Each finger of a small gripper is 10 mm thick and swings by 16 degrees on a 4 mm hardened pin, in an 18 mm gap between two cheeks. One of these parts on each side keeps the finger in the middle, and the finger's steel flank rubs on it four times a minute or more. The two fingers' pins are 11 mm apart, and both carry the part at the same level. Oil is scarce and plastic dust is common. The product holds four, which makes 1,200 a year.

The finger leaves (18 - 10)/2 = 4 mm on each side. A spacer of 3.9 mm fills this and leaves 0.1 mm, so the finger stays centred but swings freely.

Its face rubs on steel with little oil, which calls for a metal that does not seize. Brass C360 does that, and it also turns quickly from bar at 1,200 a year.

The outside diameter is 8 mm. With the pins 11 mm apart, that leaves 3 mm between neighbouring spacers, and still gives a flat ring 1.65 mm wide to steady the finger. The 4.1 mm bore slides over the pin by hand. The outer edges have 0.3 mm chamfers, so no burr there scrapes the finger or the cheek. The bore's edges are drawn sharp and lie in the same faces, so they must be deburred at both ends.

The model, in CadQuery:

```python
"""Pivot spacer."""

import cadquery as cq

GRIP_W = 26
JAW_CHEEK_T = 4
FINGER_T = 10
TONGUE = GRIP_W - 2 * JAW_CHEEK_T


def sleeve(bore, outside, length, edge=0.4):
    return (
        cq.Workplane("XY")
        .circle(outside / 2)
        .extrude(length)
        .faces("<Z or >Z")
        .edges()
        .chamfer(edge)
        .cut(cq.Workplane("XY").circle(bore / 2).extrude(length))
    )


result = sleeve(4.1, 8, (TONGUE - FINGER_T) / 2 - 0.1, 0.3)
```
